Each leg of a 1.4 kg toy swings 12 degrees each way on a fixed pivot that must fit left and right, 100,000 a year; distances start on the hip axis at the leg's middle plane. The torso's seat lies 29 mm inward, with a 21.65 mm socket, four keys 3.6 wide and 3 high on the diagonals, and two 2.6 x 8 screws 7 mm either side of the axis; the ABS thigh turns on a bore that narrows from 22.3 to 21.9 mm between 1.45 and 22.8 mm inward, and four wires up to 1.1 mm pass through. A steel link with a 5.55 mm eye lies 2.7 to 4.7 mm outward, 19 mm from the axis and square to the screws' line, on opposite sides for the two legs, and a 2.6 x 6 screw with a 7 mm washer head keeps it on its pin; a 6 x 20 mm centring spring lies across that line at 24 mm, with the thigh's stops 17 to 23 mm out and 15.55 mm to each side at full swing, and one leg may carry all 14 N.

Acetal slides well on ABS without a bush, so the pivot is moulded in it as one piece: a 22 mm tube with a 2.5 mm flange.

The tube is the bearing and the wire duct. With all the weight on one leg its root takes 14 × 29 = 406 N mm. At a section modulus near 490 mm³ that is 0.8 MPa, and little more across the key slots, so the wires set the size and the wall can be 1.7 mm. Two screw posts stand inside the bore with 8.6 mm between them for the wires. Slots in the tube's end take the torso's keys, so the screws only pull.

The flange stops the thigh from sliding off. It carries a link pin on each side, 19 mm out, and only one is used, which is what lets the piece fit either leg. Above, a tab has a 20 mm window for the spring, with ramps on one face so that the spring can be pressed in. The tab's sides, 15.5 mm from its middle, meet the thigh's stops.

The part in CadQuery (millimetres):

```python
"""Hip pivot. Fixed to the torso. Z points out from the leg's middle; the two pins make it fit either side."""

import math
import cadquery as cq

SEAM_DRAFT = 2.5
DRAFT = 0.6  # ribs, bosses and bores
PLAY = 0.2


def slope(degrees):
    return math.tan(math.radians(degrees))


def peg(at, d, z0, z1, draft=DRAFT):
    """A round of diameter d at z0, narrowing by the draft toward z1."""
    height = abs(z1 - z0)
    direction = cq.Vector(0, 0, 1 if z1 > z0 else -1)
    return cq.Solid.makeCone(d / 2, d / 2 - height * slope(draft), height, cq.Vector(at[0], at[1], z0), direction)


PILOT = 2.05
POST_D = 5.4
LEG_X = 67
LINK_ARM = 19
LINK_Z = 2.7
LINK_T = 2
HIP_TUBE_D, HIP_FLANGE_T, HIP_TAB_HALF, HIP_SEAT_X = 22, 2.5, 15.5, 38
HIP_SPRING_R = 24
HIP_SPRING_L = 20
HIP_KEY_W, HIP_KEY_H = 3.6, 3
HIP_PIVOT_SCREWS = [(0, -7), (0, 7)]


def hip_keys(z0, z1, play=0.0):
    """Four keys in the torso's socket, which take the pivot's torque."""
    return (
        cq.Workplane("XY", origin=(0, 0, z0))
        .polarArray(HIP_TUBE_D / 2 - 0.8, 45, 360, 4)
        .rect(3.6, HIP_KEY_W + 2 * play)
        .extrude(z1 - z0, taper=SEAM_DRAFT)
    )


half, inner_end = HIP_FLANGE_T / 2, HIP_SEAT_X - LEG_X
side = [(9, -15), (LINK_ARM + 5, -4), (LINK_ARM + 5, 4), (HIP_TAB_HALF, 12), (HIP_TAB_HALF, HIP_SPRING_R + 7.5)]
pivot = (
    cq.Workplane("XY", origin=(0, 0, -half))
    .polyline(side + [(-x, y) for x, y in reversed(side)])
    .close()
    .extrude(HIP_FLANGE_T)
)
pivot = pivot.edges("|Z").edges(cq.selectors.BoxSelector((-16, 11, -2), (16, 13, 2))).fillet(3)
pivot = pivot.edges("|Z").edges("<Y").fillet(6)
pivot = pivot.edges("|Z").edges(">Y").fillet(2)
pivot = pivot.edges("|Z").edges("<X or >X").fillet(4)

pivot = pivot.union(peg((0, 0), HIP_TUBE_D, -half, inner_end))
pivot = pivot.cut(peg((0, 0), HIP_TUBE_D - 3.4, half + 1, inner_end - 1))

for at in HIP_PIVOT_SCREWS:
    pivot = pivot.union(peg(at, POST_D, inner_end, inner_end + 8))
    pivot = pivot.cut(peg(at, PILOT, inner_end + 9, inner_end - 1))

links = [(-LINK_ARM, 0), (LINK_ARM, 0)]
pivot = pivot.union(cq.Workplane("XY").pushPoints(links).circle(POST_D / 2 + 1).extrude(LINK_Z - 0.1))
for at in links:
    pivot = pivot.union(peg(at, POST_D, 0, LINK_Z + LINK_T + PLAY))
    pivot = pivot.cut(peg(at, PILOT, 6, -2))

# the spring goes in squeezed, down the ramps
opening_y, opening_w = HIP_SPRING_R - 0.35, 9.7
ramp = 1.1 * slope(35)
pivot = pivot.cut(cq.Workplane("XY", origin=(0, opening_y, 0)).box(HIP_SPRING_L, opening_w, 4))
pivot = pivot.cut(
    cq.Workplane("XY", origin=(0, opening_y, half - 1))
    .rect(HIP_SPRING_L, opening_w)
    .workplane(offset=1.1)
    .rect(HIP_SPRING_L + 2 * ramp, opening_w + 2 * ramp)
    .loft(ruled=True)
)

pivot = pivot.cut(hip_keys(inner_end - 0.5, inner_end + HIP_KEY_H + PLAY, 0.1))

result = pivot
```
